Rear housing of a rewirable 16 A, five-pole wall plug, used outdoors (IP44). It covers the connections and carries the cable gland. z runs forward from the floor of the front half's shroud, mm.

- Front half: M56 x 2 male thread from z -3 to -11, behind a 66 flange whose rear face is at z -3. A 50 x 2 O-ring lies on the thread's end face.
- A spring catch, 4 wide, at z -7.1 on the +y side stands out to radius 29.1 and yields to 26.6. It must be pressed down as the body goes on, then stop it from unscrewing, and be released with a screwdriver.
- Screw heads inside reach radius 22.6 at z -15.5.
- Gland: M32 x 1.5 male thread from z -64 to -76; its rubber flange, 29.6 across, seals on the end face.
- The wall socket's lid hooks over a horn at x -28 to -35, z -44 to -48.
- Turned by hand; 20,000 a year.

One hollow body has to join two threads, so it is injection moulded in tough, flame-retardant PA6. An unscrewing core makes the inner thread and two slides make the outside.

- **Seat:** the shoulder at z -12.6 leaves the 2 mm O-ring 1.6 mm, a squeeze of 20 %. The front edge stays 0.2 mm off the flange, so the body always stops on rubber and can be turned on until the catch drops in.
- **Catch:** the mouth starts at radius 29.5 and narrows to 28 over 2 mm, which presses the catch down. A window of 3.8 x 4.8 mm lets its tip out and a screwdriver in.
- **Room:** behind the shoulder the inside has a radius of 24.3 mm, 1.5 mm clear of the screw heads, with a wall of about 2.5 mm. It then narrows to a neck with a 26 mm bore.
- **Hand and lid:** a shallow band round the 63.6 mm collar keeps the fingers from sliding off lengthwise. It is smooth and gives no hold against slipping round; for turning, the hand bears on the horn. The horn is 12 mm wide, backed by a 3 mm web.

The model, in FreeCAD:

```python
"""Plug body."""

import math

import FreeCAD as App
import Part
from FreeCAD import Vector

FLANGE_R, FLANGE_T, BODY_THREAD, LEAD_IN, SPIGOT_Z = 33, 3, 56, 2, -11
BODY_Z, SHOULDER_Z = -FLANGE_T - 0.2, SPIGOT_Z - 1.6  # the body seats on an O-ring, so that it always reaches its latch
GLAND_THREAD = 32
NECK_Z = -76
LATCH_Z, LATCH_WINDOW = -7.1, (3.8, 4.8)


def turned(profile, *rounds):
    """A body about z from (r, z) corners; rounds are (corner number, radius)."""
    points = [Vector(r, 0, z) for r, z in profile]
    radii = dict(rounds)
    edges = []
    start = points[-1]
    for corner, p in enumerate(points):
        if corner in radii:
            radius = radii[corner]
            before = (points[corner - 1] - p).normalize()
            after = (points[corner + 1] - p).normalize()
            half = before.getAngle(after) / 2
            reach = radius / math.tan(half)
            middle = p + (before + after).normalize() * (radius / math.sin(half) - radius)
            first, last = p + before * reach, p + after * reach
            edges.append(Part.LineSegment(start, first).toShape())
            edges.append(Part.Arc(first, middle, last).toShape())
            start = last
        else:
            edges.append(Part.LineSegment(start, p).toShape())
            start = p
    section = Part.Face(Part.Wire(edges))
    return section.revolve(Vector(0, 0, 0), Vector(0, 0, 1), 360)


def pad(length, width, root, tip, draft=1):
    """A drafted rib or pocket on z, length x width at its root."""
    inset = (tip - root) * math.tan(math.radians(draft))
    wires = []
    for z, d in ((root, 0), (tip, inset)):
        x, y = length / 2 - d, width / 2 - d
        wires.append(Part.makePolygon([Vector(-x, -y, z), Vector(x, -y, z), Vector(x, y, z), Vector(-x, y, z), Vector(-x, -y, z)]))
    return Part.makeLoft(wires, True, True)


UPRIGHT = App.Rotation(Vector(1, 0, 0), -90)


def latch_window():
    """It runs in past the crests of the body's thread."""
    window = pad(*LATCH_WINDOW, BODY_THREAD / 2 - 1.5, FLANGE_R, -1)
    window.Placement = App.Placement(Vector(0, 0, LATCH_Z), UPRIGHT)
    return window


def plug_room():
    """A cone that presses the latch down, M56 x 2, the O-ring's shoulder and the room for the cores."""
    thread, neck = BODY_THREAD / 2, GLAND_THREAD / 2
    return turned([(0, 0), (thread + 1.5, 0), (thread + 1.5, BODY_Z), (thread, BODY_Z - LEAD_IN), (thread, SHOULDER_Z), (24.3, SHOULDER_Z), (23, -40.6),
                   (neck - 2.5, -46.1), (neck - 2.9, NECK_Z), (0, NECK_Z)], (6, 4.6), (7, 7.4))


neck = GLAND_THREAD / 2
body = turned([(0, BODY_Z), (31.8, BODY_Z), (31.8, -4.2), (31, -4.6), (31, -12.6), (31.8, -13), (31.8, -14.8), (26.7, -15),
               (25.4, -42), (neck, -47.5), (neck, NECK_Z), (0, NECK_Z)], (8, 7), (9, 5), (7, 1))

# horn for the socket's lid
front = Part.Arc(Vector(-24, -6, -36), Vector(-28.2, -6, -43.6), Vector(-35.4, -6, -48.2)).toShape()
back = Part.Arc(Vector(-34.8, -6, -49.9), Vector(-26.9, -6, -45.4), Vector(-22.4, -6, -37)).toShape()
tip = Part.LineSegment(Vector(-35.4, -6, -48.2), Vector(-34.8, -6, -49.9)).toShape()
root = Part.LineSegment(Vector(-22.4, -6, -37), Vector(-24, -6, -36)).toShape()
horn = Part.Face(Part.Wire([front, tip, back, root])).extrude(Vector(0, 12, 0))

corners = [(-15, -49.2), (-15, -40), (-24.5, -40), (-28, -44.6), (-34, -49.2), (-15, -49.2)]
rib = Part.Face(Part.makePolygon([Vector(x, -1.5, z) for x, z in corners])).extrude(Vector(0, 3, 0))

body = body.fuse(horn).removeSplitter()
body = body.fuse(rib).removeSplitter()
body = body.cut(plug_room())
body = body.cut(latch_window())

result = body.removeSplitter()
Part.show(result)
```
